Design the arm that carries a flask ring on a stirrer stand. All distances are horizontal, from the stirring axis through the ring's centre.

The ring's boss ends at 193 mm and has a 15 mm reamed hole, 47 mm deep. The arm must never come loose from it. From 198 to 252 mm the arm runs through a clamp with a 16.1 mm bore. An M6 hand screw in the clamp presses on the arm from the side, at 225 mm.

Users slide the ring up to 75 mm away from the clamp, and the arm must then still fill the clamp's bore. In the normal position the ring has to stay level when a flask sits off centre. Ring and full flask weigh 200 N, on the axis.

Behind the clamp, an 18 mm rod stands 22 mm beside the arm's centreline, at 323 mm. The arm is wiped with 70% ethanol. Yearly need: 300.

Bending sets the diameter. With the ring 75 mm out, the clamp's edge is 274 mm from the load, and a 16 mm bar sees 200 x 274 / 402 = 136 MPa. Bright 304 bar carries that, fits the clamp's bore as bought and needs no coating that the hand screw would damage.

One end is turned to just under 15 mm for 45 mm and knurled, which raises it to 15.04 mm over the crests, for a press fit in the 15 mm hole. Its shoulder stops against the boss. In that end the stress is 200 x 193 / 331 = 117 MPa.

The rest is 138 mm long. Slid fully out, the bar still reaches 3.5 mm past the clamp's far end.

A flat 1.5 mm deep and 40 mm long faces the hand screw. The screw on it keeps the arm from rolling, so an off-centre flask can't tilt the ring. In the normal position the flat lies wholly inside the clamp, so the full round bears at both ends of the bore.

The model, in OpenSCAD:

```openscad
// Ring stem, drawn upright: z = 0 is the shoulder at the boss's end, 193 mm from the stirring axis, and +z leads away from that axis.
// column_x and axis_x are measured from the middle of the stand's base.

$fn = 96;

column_x = 137;
axis_x = -92;  // the stirring axis
rod_d = 16;
rod_off = 40;
along = sqrt(pow(column_x - axis_x, 2) - pow(rod_off, 2));
ring_boss_x = 193;
stem_pin_d = 15;
stem_pin_l = 45;
stem_l = 138;
stem_press = 0.04;  // its knurled end is pressed in
stem_flat = 1.5;  // inside the clamp: the hand screw on it keeps the ring level
stem_flat_l = 40;
stem_flat_z = along - ring_boss_x;

// The corners of a fitted end with its lead-in, up to a shoulder at z = 0.
function spigot(d, length) = [[d / 2 - 0.5, -length], [d / 2, 1 - length], [d / 2, 0]];

stem = concat(
    spigot(stem_pin_d + stem_press, stem_pin_l),
    [[rod_d / 2, 0], [rod_d / 2, stem_l - 1], [rod_d / 2 - 1, stem_l]]
);

// A solid about z through [radius, z] corners.
module turned(points) {
    rotate_extrude() polygon(points);
}

difference() {
    turned(concat([[0, -stem_pin_l]], stem, [[0, stem_l]]));
    translate([0, -rod_d / 2, stem_flat_z])
        cube([rod_d, 2 * stem_flat, stem_flat_l], center = true);
}
```
